A clutch pack on a 39.95 mm shaft is squeezed forward with 8 kN, and this plate has to stop it. Take the front face of a 2.5 mm thick snap ring on the shaft as datum; the ring's lugs reach 27 mm from the axis. A thrust washer, 60 mm across, lies directly in front of the datum. Behind, a 50 mm spline starts at 8.2 mm and carries the first friction disc, whose lining, 61 to 90 mm across, presses on the plate. A drum with a 92 mm bore turns round it at another speed, its floor 1.3 mm in front of the datum. The plate turns with the shaft, in oil; 4,000 a year.

The load arrives at a mean radius of about 39 mm and leaves through the snap ring at about 21.5 mm. So the plate wants to dish, and thickness settles the design. I use the space up to the spline: 8 mm, with 0.2 left over. A 57 mm recess, 2.5 mm deep, takes the snap ring and its lugs flush, so that the washer in front can lie flat.

That leaves 5.5 mm at the bore. Cut along a diameter, the plate carries 8 kN x 17.5 mm / π = 45 N m. Even if it were 5.5 mm thick all over, that would average 180 MPa, which C45 bright bar bears unhardened.

The outside is 90 mm, to back the whole lining and clear the drum by 1 mm. The plate is turned from a sawn slug, with bore and ring seat cut in one chucking so that the ring bears evenly.

The model, in CadQuery:

```python
"""Backing plate.

z runs along the shaft to the rear; the datum, the snap ring's front face, is at z = 16.5.
"""

import cadquery as cq

JOURNAL = 40
CIRCLIP = 2.5
CIRCLIP_Z = (-24.8, 16.5, 78)
BACKING_Z, BACKING_RECESS = (CIRCLIP_Z[1], 24.5), 57  # the plate takes springs and clamp load on the shaft, 1.3 clear of the drum
DISC_D = 90

recess = (
    cq.Workplane("XY", origin=(0, 0, BACKING_Z[0]))
    .circle(BACKING_RECESS / 2)
    .extrude(CIRCLIP)
    .faces(">Z")
    .edges()
    .fillet(0.4)
)

result = (
    cq.Workplane("XY", origin=(0, 0, BACKING_Z[0]))
    .circle(DISC_D / 2)
    .circle(JOURNAL / 2)
    .extrude(BACKING_Z[1] - BACKING_Z[0])
    .cut(recess)
    .faces(">Z")
    .edges(cq.selectors.RadiusNthSelector(0))
    .chamfer(0.5)
    .faces("<Z")
    .edges(cq.selectors.RadiusNthSelector(0))
    .chamfer(0.2)
)
```
